Two of these carry a small vacuum flap from its hinge, 50 a year in all. With the flap shut, measure from the hinge axis. A 5 mm shaft, flattened on top, lies on the axis and is clamped from above by a cap 20 mm long and 10 wide, with M3 screws 5.5 mm to either side. The flap hangs on a 3 mm pin, 19 mm forward and 52 down, in a block with a slot 10.2 mm wide. The slot's bottom is 15.4 mm forward and runs from 17 mm above the pin to 9 below. The flap must tilt a few degrees to seat flat, yet not tip over when swung up by 90 degrees. The hinge's base has its front edge 8.5 mm forward and 10.5 down. Under each arm it has a well 12 mm wide, open to the front, with its floor 12.5 mm down and its rear end 8 mm behind the axis. Plates pass 30 mm forward. One arm may see the full 0.3 N·m.

At the pin, 55 mm from the axis, 0.3 N·m is only about 5.5 N. A leg of 6 x 10 mm in 6061 carries that with some 4 MPa, so the shape follows the space and not the strength.

The arm goes forward from the shaft and then straight down, which takes it 7.5 mm clear of the base's front edge. As the flap swings up, the arm's rear lower corner dips to 11.4 mm below the axis, and so needs the well in the base, whose floor it clears by 1.1 mm. Its outer face stays 22 mm forward, out of the plates' way. The shaft lies in an open half-round bed, so the arm can be offered up from below with the flap already hung on it. Its inner face stands 0.6 mm off the slot's bottom, and it runs on 9 mm past the pin. That gap lets the flap tilt by about 2 degrees one way and 4 the other, and then stops it. Outline, bed and pin hole are milled in one set-up, so both arms match.

The part in build123d (millimetres):

```python
"""Flap arm. Drawn lying, round the hinge axis. It runs on past the pin to the end of the block, and there stops the flap from tipping."""

from build123d import *

PX, NX, PY, NY, UP, DOWN = (Vector(v) for v in ((1, 0, 0), (-1, 0, 0), (0, 1, 0), (0, -1, 0), (0, 0, 1), (0, 0, -1)))
CUT = Mode.SUBTRACT
SHAFT_D = 5
ARM_T = 10
ARM_W = 6
ARM_OUT = 22
ARM_TOP = 5.5
ARM_UNDER = 6.5
HUB_X = 10
FLAP_DROP = 52
PIVOT_D = 3.1
PIVOT_X, ARM_PIN_HOLE = ARM_W / 2 - ARM_OUT, (-16.5, -3)
CAP_SCREW_X = 5.5
BLOCK_Z = (-9, 17)


def boss(points, way, d, length, mode=Mode.ADD):
    with Locations(*[Plane(origin=p, z_dir=way).location for p in points]):
        Cylinder(d / 2, length, align=(Align.CENTER, Align.CENTER, Align.MIN), mode=mode)


def drill(points, way, d, depth):
    boss(points, way, d, depth, CUT)


def outline(corners, r=0):
    """A flat face from (x, y) corners of radius r, or (x, y, radius) corners."""
    points = [c[:2] for c in corners]
    if sum(a[0] * b[1] - b[0] * a[1] for a, b in zip(points, points[1:] + points[:1])) < 0:
        points.reverse()
    with BuildSketch() as shape:
        Polygon(*points, align=None)
        for x, y, radius in ((*c, r)[:3] for c in corners):
            if radius:
                fillet(shape.vertices().sort_by_distance((x, y, 0))[0], radius)
    return shape.sketch


inner, tip, step = ARM_W - ARM_OUT, BLOCK_Z[0] - FLAP_DROP, -HUB_X - 0.3
with BuildPart() as p:
    with BuildSketch():
        add(outline([(HUB_X, 0), (HUB_X, -ARM_UNDER, 1.5), (inner, -ARM_UNDER, 5), (inner, tip, 1), (-ARM_OUT, tip, 2.5), (-ARM_OUT, ARM_TOP, 4),
                     (step, ARM_TOP), (step, 0, 2.2)]))
        Circle(SHAFT_D / 2, mode=CUT)
        with Locations((PIVOT_X, -FLAP_DROP)):
            Circle(PIVOT_D / 2, mode=CUT)
    extrude(amount=ARM_T / 2, both=True)
    drill([(s * CAP_SCREW_X, 0, 0) for s in (-1, 1)], NY, 3, ARM_UNDER)
    drill([(*ARM_PIN_HOLE, ARM_T / 2)], DOWN, 1.5, 2)

result = p.part
```
